Six 3 mm arms of a small racing drone are held down on a 1.2 mm bottom plate of 7075-T6 by this plate, which also carries the flight electronics. With x across, y aft and the origin midway between the middle motors, M3 screws pass down in pairs centred on (±34.8, −94.4), (±48.5, −40) and (±33.5, 17.6), spaced 8, 10 and 12 mm square to arms at −25.5°, 22.5° and 69° from x; hexagonal posts 5 mm across flats pass through at (±29.5, −45), two more stand on it at (±15, 15) with M3 screws from below, boards mount on a 30.5 mm square of M3 screws centred on (0, −14), and straps pass through at x = ±27.7, centred on y = −63, −26.2 and 0.7. A 50 N knock at a middle motor, 104.5 mm outside its screws, tries to lift the plate there; wires must pass through without chafing, mass counts, and 3,000 are wanted yearly for outdoor use.

Each arm root needs a lobe over it, so the outline is six lobes joined by a web, reaching about 5 mm past the screws. Nothing has to be carried ahead of the front arms, and the middle of the front edge stops at y = −93.

The knock brings 50 × 104.5 = 5,225 N mm to a middle root. I choose 1 mm 7075-T6, which yields at about 500 MPa; my estimate of the peak in the plates is 350 MPa, to be tested.

The sheet is laser-cut, since every feature goes straight through. Tumbling then breaks the edges that wires touch, and anodising protects them.

- Holes of 7 mm clear the passing posts, which measure 5.8 mm over their corners.
- Board screws sit in diagonal slots 16 mm long and 3.2 mm wide, which take up small differences in the boards' hole spacing.
- Straps pass through slots 19.5 mm long and 2 mm wide.
- Round holes up to 13 mm pass the wires, and windows between them save weight.

The model, in CadQuery:

```python
"""Clamp plate."""

import cadquery as cq

WHEELBASE = 290
PLATE_T = 1
TIP_R = 0.8  # least outside corner
NOOK_R = 1.5  # least inside corner of an outline
CUT_R = 1  # least corner of a window
SCREW_HOLE = 3.2
# Each arm: motor, angle, reach, screw pitch
FRONT_ARM = ((102, -126.5), -25.5, 74.5, 8)
MIDDLE_ARM = ((WHEELBASE / 2, 0), 22.5, 104.5, 10)
REAR_ARM = ((69, 110), 69, 99, 12)
ARMS = (FRONT_ARM, MIDDLE_ARM, REAR_ARM)
SIDE_POST = (29.5, -45)
REAR_POST = (15, 15)
LOBES = [
    (35, -104.6, TIP_R), (43.8, -87.2, TIP_R), (35.5, -75.5, NOOK_R),
    (42.8, -52.7, NOOK_R), (56.6, -46.9, TIP_R), (49.7, -29.3, TIP_R), (37.8, -26, 9),
    (44.3, 18.7, TIP_R), (26.3, 26, TIP_R), (18, 18, NOOK_R), (0, 20.5, 30),
]
BOARD_Y, BOARD_PATTERN = -14, 30.5  # standard flight controller and power board: M3 on a 30.5 mm square
BOARD_SLOT_L, BOARD_SLOT_ANGLE = 16, 39
BOARD_CORNERS = {way: (BOARD_PATTERN / 2, BOARD_Y + way * BOARD_PATTERN / 2) for way in (-1, 1)}
CLAMP_FRONT = [(0, -93, 0), (9.5, -93, 10)]
CLAMP_STRAPS = [(27.7, y, 19.5, 2, 90) for y in (-63, -26.2, 0.7)]
SIDE_POST_CLEARANCE = 7
CLAMP_WIRE_HOLES = [(21, -85.3, 9.5), (18.8, -42.3, 9.5), (0, -29, 13), (6, 6, SCREW_HOLE)]
CLAMP_WINDOWS = [
    [(4.3, -64, CUT_R), (12.3, -78, CUT_R), (15.5, -76, CUT_R), (15.5, -53.5, CUT_R), (12.5, -50.8, CUT_R)],
    [(13.3, -13, 2), (23.7, -20.5, 2), (23.7, -5, 2)],
]
CLAMP_CENTRE_WINDOWS = [  # each crosses the centre line
    [(0, -87, 0), (10, -87, NOOK_R), (0, -68, NOOK_R)],
    [(0, -56, NOOK_R), (11, -42.5, NOOK_R), (0, -42.5, 0)],
]


def both(*points):
    """Each point and its mirror image; a point on the centre line counts once."""
    return [(side * x, y) for x, y in points for side in ((1, -1) if x else (1,))]


def on_arm(motor, angle, inward, across=0):
    """Where a point of the +x arm lies in the frame."""
    place = cq.Location((*motor, 0), (0, 0, 1), angle)
    x, y, _ = (place * cq.Location((-inward, across, 0))).toTuple()[0]
    return x, y


ROOT_SCREWS = both(*[
    on_arm(motor, angle, reach, way * screw_pitch / 2)
    for motor, angle, reach, screw_pitch in ARMS
    for way in (-1, 1)
])
SHORT_POSTS = both(REAR_POST)


def rounded_polygon(corners):
    points = [(x, y) for x, y, _ in corners]
    shape = cq.Sketch().polygon(points + points[:1])
    for x, y, radius in corners:
        if radius:
            shape = shape.reset().vertices(cq.selectors.NearestToPointSelector((x, y, 0))).fillet(radius)
    return shape.reset()


def symmetric(half):
    """A whole outline from its +x half, which starts and ends on the centre line."""
    corners = half + [(-x, y, radius) for x, y, radius in reversed(half[1:-1])]
    return rounded_polygon([(x, y, radius) for x, y, radius in corners if x or radius])


def plate(outline):
    return cq.Workplane("XY").placeSketch(outline).extrude(PLATE_T)


board_slots = [(x, y, BOARD_SLOT_L, SCREW_HOLE, way * BOARD_SLOT_ANGLE) for way, (x, y) in BOARD_CORNERS.items()]

part = plate(symmetric(CLAMP_FRONT + LOBES))
part = part.faces(">Z").workplane(origin=(0, 0, PLATE_T))

# Slots, round holes and windows of the +x half, with their mirror images
for x, y, length, width, angle in CLAMP_STRAPS + board_slots:
    for side in (1, -1):
        part = part.pushPoints([(side * x, y)]).slot2D(length, width, side * angle).cutBlind(-PLATE_T)
for x, y, diameter in [*CLAMP_WIRE_HOLES, (*SIDE_POST, SIDE_POST_CLEARANCE)]:
    part = part.pushPoints(both((x, y))).hole(diameter)
for window in CLAMP_WINDOWS:
    cutter = plate(rounded_polygon(window))
    part = part.cut(cutter).cut(cutter.mirror("YZ"))

for window in CLAMP_CENTRE_WINDOWS:
    part = part.cut(plate(symmetric(window)))

result = part.pushPoints(ROOT_SCREWS + SHORT_POSTS).hole(SCREW_HOLE)
```
